A sand screen is shaken by two connecting rods, and each rod rides on an eccentric with 14 mm of throw. I'd like you to do the eccentric. It turns at 510 rpm with the shaft, which is 30 mm in diameter and has an 8 × 7 mm key.

Along the shaft, from the face of the counterweight beside it:
- the rod's 6013 bearing (65 × 100 × 18 mm) lies from 4 to 22 mm;
- the inner ring of the shaft's own bearing begins at 29.8 mm.

The part should fill that space, so that nothing can wander along the shaft, and keep the rod's bearing from moving outward. Each rod pulls and pushes with up to 1 kN. The bearing is pressed on and must not creep. Damp and salty, with fine sand about. 300 a year.

The outside is round and the bore isn't central, so I turn it from C45 bar and then mill the bore 14 mm off centre and broach the keyway.

The 65 mm seat is only just enough. From its 32.5 mm radius, 14 mm of throw and 15 mm of bore leave 3.5 mm of wall on the thin side. The next smaller bearing, with a 60 mm bore, would leave 1 mm. The keyway therefore goes on the opposite, thick side.

The seat is 0.015 mm oversize for the press fit and 22 mm long. Behind it a 72 mm collar stops the bearing's inner ring; at 3.5 mm high it bears on that ring alone. The collar runs on to 29.8 mm, so the part fits exactly between counterweight and shaft bearing. A chamfer at the bore's counterweight end leads the shaft in.

The model, in CadQuery:

```python
"""Eccentric. Turned about z; its bore lies THROW toward -x, with the keyway on the thick side."""

import cadquery as cq

CHAMFER = 0.8  # at the bore's lead-in; the turned edges get 0.5
ROD_BEARING = (65, 100, 18)
RUBBER_SLEEVE = (12.2, 18, 24)
BUSH_SHIM = (12.5, 24, 2)
INNER_PRESS = 0.015
KEYS = {24: (8, 7, 4), 30: (8, 7, 4), 32: (10, 8, 5), 40: (12, 8, 5)}  # DIN 6885, by shaft: width, height, depth in the shaft
CHEEK_X = 602
SHAKER_D = 30
THROW = 14
ROD_T = 20
ROD_X = CHEEK_X - BUSH_SHIM[2] - RUBBER_SLEEVE[2] / 2
ECCENTRIC_X = (576, 605.8)
ECCENTRIC_COLLAR = 72


def stepped(start, steps, chamfer=CHAMFER):
    """Half the outline (r, z) of a row of cylinders (diameter, where it ends), with every outside corner chamfered."""
    points = []
    for k, (d, end) in enumerate(steps):
        rises, falls = k == 0 or steps[k - 1][0] < d, k == len(steps) - 1 or steps[k + 1][0] < d
        points += [(d / 2 - chamfer, start), (d / 2, start + chamfer)] if rises else [(d / 2, start)]
        points += [(d / 2, end - chamfer), (d / 2 - chamfer, end)] if falls else [(d / 2, end)]
        start = end
    return points


ECCENTRIC = stepped(0, [(ROD_BEARING[0] + INNER_PRESS, ROD_X + ROD_T / 2 - ECCENTRIC_X[0]), (ECCENTRIC_COLLAR, ECCENTRIC_X[1] - ECCENTRIC_X[0])], 0.5)

width, height, depth = KEYS[SHAKER_D]
keyway = cq.Workplane("XY", origin=(-THROW, 0, 0)).box(
    SHAKER_D / 2 + height - depth + 0.3, width, ECCENTRIC[-1][1], centered=(False, True, False)
)

eccentric = (
    cq.Workplane("XZ")
    .polyline(ECCENTRIC + [(0, ECCENTRIC[-1][1]), (0, 0)])
    .close()
    .revolve(360, (0, 0, 0), (0, 1, 0))
    .faces("<Z")
    .workplane(origin=(-THROW, 0, 0))
    .cskHole(SHAKER_D, SHAKER_D + 2 * CHAMFER, 90)  # lead-in for the shaft
    .cut(keyway)
)

result = eccentric
```
